Under each motor of a spraying drone hangs a rod with a spray nozzle, whose tip is 208 mm below the motor's flat underside. When it strikes the crop, the rod must give way and then hang straight again. Your piece joins the rod to the motor.

Datum: the motor's underside, on the rod's axis.

- A ring plate, 34 mm outside and 20.8 mm inside, is screwed up to 10 mm below the datum. Its two spacers are 4.5 mm thick and stand 13.5 mm either side of the axis.
- The rod is a 15 mm tube with a 1.5 mm wall, and its top is 28 mm below the datum. It has a groove 13.8 mm across and 3 mm wide, starting 3 mm below its top, and a slot 6 mm wide and 20 mm deep in the side toward the drone's arm, a quarter turn from the spacers.
- The flat spray fan must not turn about the rod.

Sun, chemicals and daily rinsing. 12,000 a year.

The joint has to bend far and spring back for years in the sun, so it is one moulding in silicone.

The top is a flange 34 mm across and 10.5 mm thick. The ring plate stops on its spacers at 10 mm, so the flange is squeezed by 0.5 mm however hard the screws are turned. Two slots, open at the rim, fit round the spacers and keep the flange from turning.

Between flange and rod lies the part that bends: 17.5 mm long, 20 mm across, with a bore of about 9 mm that makes it softer.

Below it a socket takes 28 mm of the rod. It is 14.6 mm across, 0.4 mm under the rod's size, so it grips. A bead snaps into the rod's groove against pulling out, and a 6 mm wide key fills the rod's slot and holds the fan's direction.

The part in CadQuery (millimetres):

```python
"""Rod root. Silicone, so that the rod gives way when it strikes the crop."""

import math
import cadquery as cq

BASE_H = 27
ROOT_FLANGE_D = 34
ROOT_FLANGE_H = 10.5
ROOT_D = 20
ROOT_H = 56
ROOT_SCREW_Y = 13.5
ROOT_SPACER_D = 4.5
ROD_KEY = (20, 6)
ROD_D = 15
ROD_TOP = -55
ROD_GROOVE_D, ROD_GROOVE_W, ROD_GROOVE_Z = 13.8, 3, -6  # for the bead in the rod's root

ROD_SCREWS = [(0, -ROOT_SCREW_Y), (0, ROOT_SCREW_Y)]

socket, grip = ROD_TOP + BASE_H, ROD_D / 2 - 0.2
bead = [(r, socket + ROD_GROOVE_Z + z) for r, z in ((grip, 0), (ROD_GROOVE_D / 2, 0.8), (ROD_GROOVE_D / 2, ROD_GROOVE_W - 0.4), (grip, ROD_GROOVE_W))]
root = (
    cq.Workplane("XZ")
    .polyline([(5, 0), (ROOT_FLANGE_D / 2, 0), (ROOT_FLANGE_D / 2 - 1, -ROOT_FLANGE_H), (ROOT_D / 2 + 0.4, -ROOT_FLANGE_H), (ROOT_D / 2, -ROOT_H),
               (grip, -ROOT_H), *bead, (grip, socket), (4.5, socket)])
    .close()
    .revolve(360, (0, 0, 0), (0, 1, 0))
)

key = (
    cq.Workplane("XY", origin=(0.9 - ROD_D / 2, 0, socket))
    .rect(3, ROD_KEY[1])
    .extrude(-(ROD_KEY[0] - ROD_KEY[1] / 2))
)
root = root.union(key)  # keys the rod

slots = (
    cq.Workplane("XY")
    .pushPoints([(0, y + math.copysign(3, y)) for _, y in ROD_SCREWS])
    .rect(ROOT_SPACER_D, ROOT_SPACER_D + 6)
    .extrude(-ROOT_FLANGE_H)
    .edges("|Z")
    .fillet(2.2)
)
root = root.cut(slots)

result = root
```
